Between a robot leg's lift servo and its twist servo we need one link. It caps the tail of the first and carries the output horn of the second.

Datum: centre of the lift servo's tail face, x up, y across.
- The tail is 32 mm square. Its two faces at y = ±16 have M2 clearance holes at x = ±8, 2.5 mm in from the tail face, with captive nuts inside.
- The twist horn faces the tail with its centre at x = 8, y = 0. It is 22 mm across, with four M2 threads on a 16 mm circle, at 0, 90, 180 and 270° from x, and a 6 mm cup in its middle, 2.5 deep. The head of the horn's centre screw stands in the cup and leaves 1.3 mm free below the horn's face.

Keep the horn close to the tail, since every millimetre lengthens the leg. The twist servo loads the link with up to 1.5 N·m, the lift servo with 2.1 in a hard landing. Indoors; 20 a year.

The horn screws have to lie under the servo's tail, so they go in first and their heads must vanish. That sets the base: 4 mm thick, with 2 mm counterbores for 1.6 mm heads and 2 mm left to clamp.

The base runs from x = -12.5 to 20. The horn's edge is at 8 + 11 = 19, so all of it is backed. A 5.7 mm pilot, 1 mm high, sits in the horn's 6 mm cup and centres it before the screws are tight.

Tabs 32.3 mm apart straddle the tail, with a lead-in. In a hard landing, the lift servo's 2.1 N·m acts across screws 16 mm apart: 131 N, shared by two screws.

Sintered PA12, lying on its back, gives tabs, pilot and counterbores in one piece without tooling. Two 6 mm holes pass through the lower part of the base.

The part in FreeCAD (millimetres):

```python
"""End bracket. Caps the tail of the lift servo and carries the twist servo's horn, off its centre line.
z = 0 is the face that lies on the horn; the servo's tail face, with the brief's datum, is at z = 4."""

import math

import FreeCAD as App
import Part
from FreeCAD import Vector

M2_HOLE = 2.3
M2_SINK = 4.4
LEAD_IN = 0.4
GRID = 8  # servos, brackets and plates share one grid of holes
CROSS = [(GRID, 0), (0, GRID), (-GRID, 0), (0, -GRID)]  # the horn's four holes
CENTRE_HOLE = 8
SERVO_HALF = 16
FLANGE_EDGE = 2.5
HORN_CUP = 6
CHANNEL_BASE, CHANNEL_HALF, TAB_R, TAB_WEB, TAB_PLAY, TAB_SINK, TAB_LEAD = 3, 12.5, 4, 2.5, 0.15, 1.5, 0.5
TAB_OUT = SERVO_HALF + CHANNEL_BASE
TAB_IN = SERVO_HALF + TAB_PLAY
END_BASE, END_SINK, END_TOP = 4, 2, 20
TWIST_RISE = GRID


def channel(start, end, tabs, base):
    """The blank of a bracket: a base, and a round tab at each flange hole. The tabs straddle a servo."""
    hole_z = base + FLANGE_EDGE
    web_z = base + TAB_WEB - 0.5
    half = math.sqrt(TAB_R**2 - (hole_z - web_z) ** 2)  # half a tab's width at the top of the web

    side = []
    last = Vector(start, -TAB_OUT, web_z)
    for x in tabs:
        left = Vector(x - half, -TAB_OUT, web_z)
        crown = Vector(x, -TAB_OUT, hole_z + TAB_R)
        right = Vector(x + half, -TAB_OUT, web_z)
        side.append(Part.LineSegment(last, left).toShape())
        side.append(Part.Arc(left, crown, right).toShape())
        last = right
    corners = [
        last,
        Vector(end, -TAB_OUT, web_z),
        Vector(end, -TAB_OUT, 0),
        Vector(start, -TAB_OUT, 0),
        Vector(start, -TAB_OUT, web_z),
    ]
    side += [Part.LineSegment(a, b).toShape() for a, b in zip(corners, corners[1:])]
    blank = Part.Face(Part.Wire(side)).extrude(Vector(0, 2 * TAB_OUT, 0))

    roots = [
        e for e in blank.Edges
        if abs(e.CenterOfMass.y) < 0.01
        and abs(e.CenterOfMass.z - web_z) < 0.01
        and start + 1 < e.CenterOfMass.x < end - 1
    ]
    blank = blank.makeFillet(1.5, roots)
    blank = blank.makeChamfer(
        0.5, [e for e in blank.Edges if e.CenterOfMass.z < 0.01 and abs(e.CenterOfMass.y) > TAB_OUT - 0.01]
    )

    # room for the servo, with a lead-in at 60 degrees
    top = hole_z + TAB_R
    lead = TAB_LEAD * math.tan(math.radians(60))
    x = start - 1
    room = Part.makePolygon([
        Vector(x, -TAB_IN, base),
        Vector(x, TAB_IN, base),
        Vector(x, TAB_IN, top - lead),
        Vector(x, TAB_IN + 2 * TAB_LEAD, top + lead),
        Vector(x, -TAB_IN - 2 * TAB_LEAD, top + lead),
        Vector(x, -TAB_IN, top - lead),
        Vector(x, -TAB_IN, base),
    ])
    blank = blank.cut(Part.Face(room).extrude(Vector(end - start + 2, 0, 0)))

    along = Vector(0, 1, 0)
    for x in tabs:
        blank = blank.cut(Part.makeCylinder(M2_HOLE / 2, 2 * TAB_OUT + 2, Vector(x, -TAB_OUT - 1, hole_z), along))
        for y in (TAB_OUT - TAB_SINK, -TAB_OUT - 1):
            blank = blank.cut(Part.makeCylinder(M2_SINK / 2, TAB_SINK + 1, Vector(x, y, hole_z), along))
    return blank


def peg(d, length):
    """Stands on z = 0, with a lead-in at its tip."""
    pin = Part.makeCylinder(d / 2, length)
    return pin.makeChamfer(LEAD_IN, [e for e in pin.Edges if e.CenterOfMass.z > length - 0.01])


bracket = channel(-CHANNEL_HALF, END_TOP, (-GRID, GRID), END_BASE)

for x, y in CROSS:
    bracket = bracket.cut(Part.makeCylinder(M2_HOLE / 2, END_BASE + 2, Vector(TWIST_RISE + x, y, -1)))
    bracket = bracket.cut(Part.makeCylinder(M2_SINK / 2, END_SINK + 1, Vector(TWIST_RISE + x, y, END_BASE - END_SINK)))
for y in (GRID, -GRID):
    bracket = bracket.cut(Part.makeCylinder(CENTRE_HOLE / 2 - 1, END_BASE + 2, Vector(-GRID, y, -1)))

# pilot for the horn
pilot = peg(HORN_CUP - 0.3, 1).rotated(Vector(0, 0, 0), Vector(1, 0, 0), 180)
bracket = bracket.fuse(pilot.translated(Vector(TWIST_RISE, 0, 0))).removeSplitter()

result = bracket
Part.show(result)
```
